On one side of a welding head, the links of a small scissor lift close like shears beside the operator's hands. Design a guard for that side.

Datum: the links' upper fixed pivot, x toward the sliding end, z up.
1. Closed, the links fill x -16 to 192 and z 16 to -60. Open, their sliding ends have come in 66 mm; they cross at (55, -72) and reach down to z -160. The guard hangs from the part above the lift, which does not move with the links.
2. That part has a flat flank with two M4 threads at (36, 23.5) and (146, 23.5).
3. The pivot screws' heads stand 23.7 mm out from the flank. Sleeves 25 mm long are at hand.
4. With the lift closed, a box stands below, 10 to 38 mm out from the flank, from x -44 to 52, its top at z -73. It is fixed to the flank of the part that the lift carries; that flank stands 10 mm out from x -44 to 200, with its top at z -61. Both sink 100 mm as the lift opens.
5. It rides on the arm's far end, so grams count. Spatter and argon dust are about.

200 a year.

A flat plate on two sleeves, with a pleated skirt below it, keeps fingers off the crossing links wherever the lift stands. The 25 mm sleeves leave 1.3 mm over the pivot heads, so the plate must stay flat. I laser-cut it from 3 mm 6061, drill and tap it for the skirt, and anodise it black. It weighs 96 g, and the skirt some 40 g.

The plate covers x -18 to 194, 2 mm past the closed links at both ends, and z 29 to -27. Over the box its straight lower edge stays 46 mm clear. The lower pivots come into view once the skirt's lower hem is unscrewed.

The plate alone would not guard the lift. Open, the links cross 45 mm below its edge, and as they close they rise behind that edge with as little as 1.3 mm between, so the plate itself would be a shear blade. From that edge, therefore, a pleated skirt of silicone-coated glass cloth closes the side, down to a ledge on the part that the lift carries. The skirt folds into 34 mm and stretches to 134; its eleven walls of 15 mm would reach 165. The pleats stand outward from the plate's outer face, 28 to 43 mm from the flank, and so 4.3 mm clear of the pivot heads. A 0.3 mm strip of glass laminate, bonded along each wall, bridges the links, so that a finger can't push the cloth in between them. A 1 mm aluminium strip clamps the upper hem to the plate with four M3x4 pan-head screws; through 0.4 mm of cloth, they end 0.4 mm short of the plate's inner face.

I ask the ledge of the designer of the part that the lift carries: 2 mm sheet from x -18 to 194, its top level with that part's at z -61, reaching 43 mm out from the upper flank. A lip turned down 10 mm, with four M3 threads at the plate's spacing, takes the lower hem. The ledge passes 1 mm under the links, and its lip ends 2 mm above the box. Without skirt and ledge the lift must not run.

Closed, plate and ledge leave 26 mm beside the folded skirt: enough for a finger, which needs 25, but not for a hand. A hand pressed into the pleats can still be squeezed, so the plate carries a warning sign.

The outer corners have radii of 4 mm because hands pass them. Two 4.5 mm holes near the top edge take the screws, and four M3 threads near the lower edge hold the skirt.

The model, in build123d:

```python
"""Lift guard. The brief's datum, the upper fixed pivot, lies at x -186, z -223; the flank is at y 28, and y points outward."""

import math
from functools import cache
from build123d import *

guard_y, guard_t, guard_screws = 53, 3, [(-150, -199.5), (-40, -199.5)]
skirt_screws = [(x, -245) for x in (-194, -130, -66, -2)]  # they pass the middle pivot's head on both sides
CLEAR = {3: 3.4, 4: 4.5, 5: 5.5, 6: 6.6, 8: 9, 10: 11, 12: 13}
X = (1, 0, 0)
Y = (0, 1, 0)
Z = (0, 0, 1)
ADD = Mode.ADD
CUT = Mode.SUBTRACT
FOOT = (Align.CENTER, Align.CENTER, Align.MIN)


def at_y(y, points):
    return [(x, y, z) for x, z in points]


def toward(point, way, x_dir=None):
    """A place at point whose z axis lies along way."""
    return Location(Plane(origin=point, x_dir=x_dir or (Y if abs(Vector(way).normalized().X) > 0.99 else Vector(X) - Vector(way).normalized() * Vector(way).normalized().X), z_dir=way))


def path(points, closed):
    """Lines through points (x, y), with an arc at each (x, y, radius)."""
    corners, runs = [Vector(p[0], p[1]) for p in points], []
    for k, p in enumerate(corners):
        r = points[k][2] if len(points[k]) > 2 else 0
        if not r:
            runs.append((p, None, p))
            continue
        a, b = (corners[k - 1] - p).normalized(), (corners[(k + 1) % len(corners)] - p).normalized()
        half = math.acos(a.dot(b)) / 2
        runs.append((p + a * (r / math.tan(half)), p + (a + b).normalized() * (r / math.sin(half) - r), p + b * (r / math.tan(half))))
    edges = []
    for k, (start, middle, end) in enumerate(runs):
        if middle is not None:
            edges.append(Edge.make_three_point_arc(start, middle, end))
        if (closed or k + 1 < len(runs)) and (runs[(k + 1) % len(runs)][0] - end).length > 1e-6:
            edges.append(Edge.make_line(end, runs[(k + 1) % len(runs)][0]))
    return edges


def outline(points, holes=()):
    """A sketch inside points, less round holes (x, y, diameter)."""
    return Face(Wire(path(points, True)), [Wire.make_circle(d / 2, Plane((x, y, 0))) for x, y, d in holes])


def prism(sketch, axis, a, b, mode=ADD):
    """Extrudes from a to b along an axis; the sketch is (x, y) for Z, (x, z) for Y and (y, z) for X."""
    plane = {Z: Plane.XY.offset(a), Y: Plane.XZ.offset(-a), X: Plane.YZ.offset(a)}[axis]
    extrude(plane * sketch, amount=b - a, dir=axis, mode=mode)


def rods(points, way, d, length, mode=ADD):
    with Locations(*(toward(p, way) for p in points)):
        Cylinder(d / 2, length, align=FOOT, mode=mode)


def holes(points, way, d, depth):
    rods(points, way, d, depth, CUT)


@cache
def make_lift_guard():
    """A pleated skirt hangs from its lower edge, and closes the side down to the part that the lift carries."""
    with BuildPart() as p:
        prism(outline([(-204, -194, 4), (8, -194, 4), (8, -250, 4), (-204, -250, 4)]), Y, guard_y, guard_y + guard_t)
        holes(at_y(guard_y, guard_screws), Y, CLEAR[4], guard_t)
        holes(at_y(guard_y, skirt_screws), Y, 3, guard_t)  # M3 threads
    return p.part


result = make_lift_guard()
```
